The palm of a child without fingers sits in this shell, and a frame round it carries the prosthetic fingers.

Datum: middle of the wrist axis, x to the little finger, y to the palm, z to the fingertips. A 2 mm lining fills the inside. Its outside is an oval of 49 x 43 mm at the wrist (centre -0.8, -4, 12.6), 61 x 40 mm at the palm (-6, -2, 31.5) and 35 x 37 mm round the thumb (-27, 7, 58). About x, y and z, the palm section is turned by -25, -8 and -2 degrees, and the thumb section by -40, -32 and -20.

The frame holds it with three M3 screws near y = -0.5: at z = 24 and 39.3 on the thumb side, and at z = 32.5 on the other, where a flat foot bears at x = 27.4. Their sleeve nuts sit inside, with 4 mm barrels and flat 6.5 mm flanges. The hand brings 2.5 N m at most.

Sweat, and 60 °C in a car. The fitter must be able to ease it. 100 a year, no two alike.

The shell is 61 mm wide inside at the palm and narrows to 49 and 35 mm at its openings. A rigid shell formed on a model would be locked onto it, so this one is printed in PETG. It stands on the thumb opening, which is flat. PETG softens near 75 °C, above a hot car, and warm air lets the fitter open a tight spot.

The wall is 2 mm and follows the lining. The wrist edge arches at a 75 mm radius, so it reaches lowest at the sides and leaves the back and palm of the wrist free to bend.

The sleeve nuts have flat flanges and the wall is curved. Each 4.3 mm hole therefore has a flat seat 6.9 mm across inside. On the little-finger side a 7.2 mm boss brings the outside up to a flat at x = 27.4, so the foot clamps on a face and not on a curve. Shallow lengthwise grooves, 0.08 mm deep, texture the back.

The model, in CadQuery:

```python
"""Socket shell.

The functions work from the middle of the wrist axis. The finished solid stands as it is printed:
its origin is the middle of the thumb opening, and z points toward the wrist.
"""

import math
import cadquery as cq

POST_L = 3.5
POST_HOLE = 4.3
FLANGE_D = 6.5
LONG_POST_L = 5
SHELL_T = 2
RIBS = 96
SOCKET = [(-0.8, -4, 12.6, -5.5, 0.5, 9, 26.5, 23.5),
          (-3.1, -3.2, 21, -14, -4, 5, 29.9, 22.7),
          (-6, -2, 31.5, -25, -8, -2, 32.5, 22),
          (-11.5, 0.8, 43, -29, -15, -6, 30.4, 22.2),
          (-19, 4, 51.5, -34, -23, -8, 25.7, 21.5),
          (-27, 6.8, 57.7, -40, -32, -20, 19.8, 20.5)]
MOUTH_R = 75
FLUTES, FLUTE_LEAN, FLUTE_RUN = range(24, 62), 18, [(0.01, -0.3), (0.08, 0.8), (0.18, 1), (0.28, 1), (0.38, 0.8), (0.48, -0.3)]
FLUTE_W, FLUTE_DEPTH = 1.1, 0.08  # the hollow between two ribs
FRAME_T = 10
FOOT_IN = 27.4
FOOT_BOSS = 7.2
SOCKET_SCREWS = {"arm": (-0.5, 24, 3.6, POST_L), "thumb": (-0.5, 39.3, 5.4, LONG_POST_L), "side": (-0.5, 32.5, 6.5, POST_L)}  # y, z, head above the socket, post


def loop(points):
    spline = cq.Edge.makeSpline(points, periodic=True, parameters=list(range(len(points) + 1)))
    return cq.Wire.assembleEdges([spline])


def oval(a, b, out=0, count=24):
    """Points round an ellipse, from the palm side, set out from it by out."""
    turns = [math.pi / 2 + 2 * math.pi * k / count for k in range(count)]
    return [cq.Vector(a * math.cos(t), b * math.sin(t), 0) + cq.Vector(b * math.cos(t), a * math.sin(t), 0).normalized() * out for t in turns]


def flute(wall, run):
    """The hollow between two ribs, through points on a wall; each has its share of the full depth."""
    points, sections = [point for point, _ in run], []
    for point, share in run:
        out = wall.normalAt(point)
        across, root = (points[-1] - points[0]).cross(out).normalized(), point - out * (FLUTE_DEPTH * share)
        corners = [root + (out * FLUTE_DEPTH + across * (side * FLUTE_W / 2)) * 1.4 for side in (-1, 1)]
        sections.append(cq.Wire.makePolygon([root, *corners], close=True))
    return cq.Solid.makeLoft(sections)


def sleeve(*bands, ends=()):
    """A wall round the limb; each band of rings is one of its faces, and each ring of ends a flat one."""
    faces = []
    for rings in bands:
        band = cq.Solid.makeLoft([loop(ring) for ring in rings])
        # the side of a loft has two rings and a seam, its caps only one ring
        faces.extend(face for face in band.Faces() if len(face.Edges()) > 1)
    faces.extend(cq.Face.makeFromWires(loop(ring)) for ring in ends)
    return cq.Solid.makeSolid(cq.Shell.makeShell(faces)).fix()


def socket_place(k):
    x, y, z, turn_x, turn_y, turn_z = SOCKET[k][:6]
    return (cq.Location((x, y, z))
            * cq.Location((0, 0, 0), (1, 0, 0), turn_x)
            * cq.Location((0, 0, 0), (0, 1, 0), turn_y)
            * cq.Location((0, 0, 0), (0, 0, 1), turn_z))


def arched(point):
    """A point of the first section, moved onto the arch of the wrist edge."""
    plane = cq.Plane(socket_place(0))
    x = (point - plane.origin).dot(plane.xDir)
    return point + plane.zDir * (math.sqrt(MOUTH_R ** 2 - x ** 2) - MOUTH_R)


def socket_ring(k, out=0):
    """Section k, set out square to the wall."""
    plane, (a, b), points = cq.Plane(socket_place(k)), SOCKET[k][6:], []
    for inner, outer in zip(oval(a, b), oval(a, b, 1)):
        point = plane.toWorldCoords(inner)
        if out:
            way = plane.toWorldCoords(outer) - point
            point = point + way * (out / (abs(way.dot(wall.normalAt(point))) if k else 1))
        points.append(point if k else arched(point))
    return points


def socket_rings(out=0):
    return [socket_ring(k, out) for k in range(len(SOCKET))]


def socket_wall(rings):
    """The outer face of the socket, its normal pointing away from the limb."""
    mouth = cq.Plane(socket_place(0))
    base = cq.Plane(mouth.origin - mouth.zDir * FRAME_T, mouth.xDir, mouth.zDir)
    wrist = [p.projectToPlane(base) for p in rings[0]]
    skin = sleeve(rings, (wrist, rings[0]), ends=(wrist, rings[-1]))
    return max(skin.Faces(), key=lambda face: face.Area())


def socket_screw(name):
    """The place of a socket screw's post."""
    y, z = SOCKET_SCREWS[name][:2]
    inside, way = cq.Vector(-10, y, z), cq.Vector(1 if name == "side" else -1, 0, 0)
    line = cq.Edge.makeLine(inside, inside + way * 100)
    # the line's own end is the last vertex, the place where it leaves the wall the one before
    point = sorted((v.Center() for v in line.split(wall).Vertices()), key=lambda p: p.dot(way))[-2]
    normal = wall.normalAt(point)
    out = way if name == "side" else cq.Vector(normal.x, 0, normal.z).normalized()  # square to the frame's arm
    return cq.Plane(point - out * SHELL_T, cq.Vector(0, 1, 0), out)


SHELL = socket_place(-1) * cq.Location((0, 0, 0), (1, 0, 0), 180)
PRINTED = SHELL.inverse

# A shell formed on a model of the hand would be locked onto it, so this one is printed in PETG, coloured through, and is eased warm like sheet
outer = socket_rings()
wall = socket_wall(outer)
inner = socket_rings(-SHELL_T)
shell = cq.Workplane(obj=sleeve(outer, inner, (outer[0], inner[0]), (outer[-1], inner[-1])).moved(PRINTED))

# a flat boss for the foot on the little-finger side to clamp on
side = socket_screw("side")
boss = (
    cq.Workplane(cq.Plane(PRINTED * side.location))
    .workplane(offset=SHELL_T / 2)
    .circle(FOOT_BOSS / 2)
    .extrude(FOOT_IN - side.origin.x - SHELL_T / 2)
)
shell = shell.union(boss)

for name in SOCKET_SCREWS:
    post = cq.Workplane(cq.Plane(PRINTED * socket_screw(name).location))
    shell = shell.cut(post.workplane(offset=-2 * SHELL_T).circle(POST_HOLE / 2).extrude(4 * SHELL_T))
    shell = shell.cut(post.workplane(offset=-SHELL_T).circle(FLANGE_D / 2 + 0.2).extrude(SHELL_T))

u0, u1, v0, v1 = wall._uvBounds()
flutes = []
for k in FLUTES:
    run = []
    for up, share in FLUTE_RUN:
        _, point = wall.normalAt(u0 + (u1 - u0) * (k + FLUTE_LEAN * up) / RIBS, v0 + (v1 - v0) * up)
        run.append((point, share))
    flutes.append(flute(wall, run).moved(PRINTED))
shell = shell.cut(cq.Workplane().newObject(flutes))

result = shell
```
